I need the frame that holds a small camera under a drone's nose and lets it tilt from level to straight down. We build 50 a year.

Datum: centre of the tilt axis, which runs along x. The camera is 40 mm wide, and its lens sweeps a radius of 21 mm. At x = +21.5 sits the tilt motor's face, with two M2 threads at y = ±5 and its lead in the centre. On the other side the camera turns on a 3 mm pin, in a boss that stands out to x = −21.3.

Four rubber dampers carry the frame at (±26, ±17). Each has a 6 mm neck for a 2.5 mm plate, and there are 15 mm of free height above that plate. The motor's driver, 62 × 18 × 7 mm, goes there too; it has an M3 thread in each end face, 3.5 mm above its base. The motor's lead enters it from below, through its base at x = 29, y = 0. Camera and motor leads must pass. Camera and motor weigh about 60 g.

Plate, fork and driver mount point three ways, and the load is under 1 N. One PA12 powder print replaces several small brackets, with no mould for 50 a year.

The plate is 2.5 mm thick to fit the dampers' necks, and 68.4 × 46 mm to surround their holes and carry the driver's cheeks. Its underside is 26 mm above the axis, so even a full turn of the lens would clear it by 5 mm.

The fork's cheeks are 5 mm thick and 18 mm wide, with inner faces 43 mm apart, 1.5 mm off the camera's case on each side, but only 0.2 mm off its pivot boss. Where the print uses that up, dress the cheek until the camera turns freely. The motor's cheek has two 2.4 mm holes for its screws and a 4 mm hole for its lead. The other cheek has a 3.1 mm hole, in which the pivot pin is glued.

On top, two 3 mm cheeks take the driver between them, with a screw from each side. They rise 8.5 mm above the plate, inside the free 15 mm. Holes of 7 and 4 mm let the leads through. The driver's cheeks stand 62.4 mm apart. At 62 mm, exactly its length, a print that comes out 0.3 mm small, as powder prints may, wouldn't let it in. The screws draw the cheeks up to the driver.

CAD program (FreeCAD, mm):

```python
"""Camera yoke. The origin is on the plate's underside, 26 mm above the tilt axis; z points up."""

import FreeCAD as App
import Part
from FreeCAD import Vector

CLEAR_M3 = 3.4
GLUE_PLAY = 0.1
CAMERA_Z = 517
YOKE_Z = 543
MOUNT_T = 2.5
DAMPER_AT = (26, 17)
DAMPER_NECK = 6
FORK_X = 21.5
FORK_T = 5
FORK_W = 18
TILT_SCREW_Y = 5
TILT_LEAD_X = 29
DRIVER = (62, 18, 7)
DRIVER_CHEEK = 3
DRIVER_PLAY = 0.4  # lets the driver in where the print comes out small


def hole_pattern(holes):
    return [Part.makeCylinder(d / 2, MOUNT_T, Vector(x, y, 0)) for d, places in holes.items() for x, y in places]


def round_lug(x, thickness, width, root_z, center_z):
    """A lug across x, from a straight root to a round end about center_z."""
    r = width / 2
    tip_z = center_z + r if center_z > root_z else center_z - r
    a, b = Vector(x, -r, center_z), Vector(x, r, center_z)
    end = Part.Arc(a, Vector(x, 0, tip_z), b).toShape()
    sides = Part.makePolygon([b, Vector(x, r, root_z), Vector(x, -r, root_z), a])
    profile = Part.Wire([end] + sides.Edges)
    return Part.Face(profile).extrude(Vector(thickness, 0, 0))


ALONG_X = Vector(1, 0, 0)
DAMPERS = [(x * DAMPER_AT[0], y * DAMPER_AT[1]) for x in (-1, 1) for y in (-1, 1)]


def make_camera_yoke():
    drop = CAMERA_Z - YOKE_Z

    length = 2 * DAMPER_AT[0] + 16 + DRIVER_PLAY
    width = 2 * DAMPER_AT[1] + 12
    plate = Part.makeBox(length, width, MOUNT_T, Vector(-length / 2, -width / 2, 0))
    plate = plate.makeFillet(6, [e for e in plate.Edges if abs(e.Length - MOUNT_T) < 1e-6])

    forks = [round_lug(x, FORK_T, FORK_W, 0, drop) for x in (FORK_X, -FORK_X - FORK_T)]

    cheek_x = (DRIVER[0] + DRIVER_PLAY) / 2
    cheek_z = MOUNT_T + DRIVER[2] / 2
    cheek = round_lug(cheek_x, DRIVER_CHEEK, 10, MOUNT_T - 1, cheek_z)
    cheek = cheek.cut(Part.makeCylinder(CLEAR_M3 / 2, DRIVER_CHEEK, Vector(cheek_x, 0, cheek_z), ALONG_X))
    cheeks = [cheek, cheek.mirror(Vector(0, 0, 0), ALONG_X)]

    part = plate.multiFuse(forks + cheeks).removeSplitter()

    holes = hole_pattern({DAMPER_NECK: DAMPERS, 7: [(0, 18)], 4: [(TILT_LEAD_X, 0)]})
    for y in (-TILT_SCREW_Y, TILT_SCREW_Y):
        holes.append(Part.makeCylinder(1.2, FORK_T, Vector(FORK_X, y, drop), ALONG_X))
    holes.append(Part.makeCylinder(2, FORK_T, Vector(FORK_X, 0, drop), ALONG_X))
    holes.append(Part.makeCylinder((3 + GLUE_PLAY) / 2, FORK_T, Vector(-FORK_X - FORK_T, 0, drop), ALONG_X))
    return part.cut(holes).removeSplitter()


result = make_camera_yoke()
Part.show(result)
```
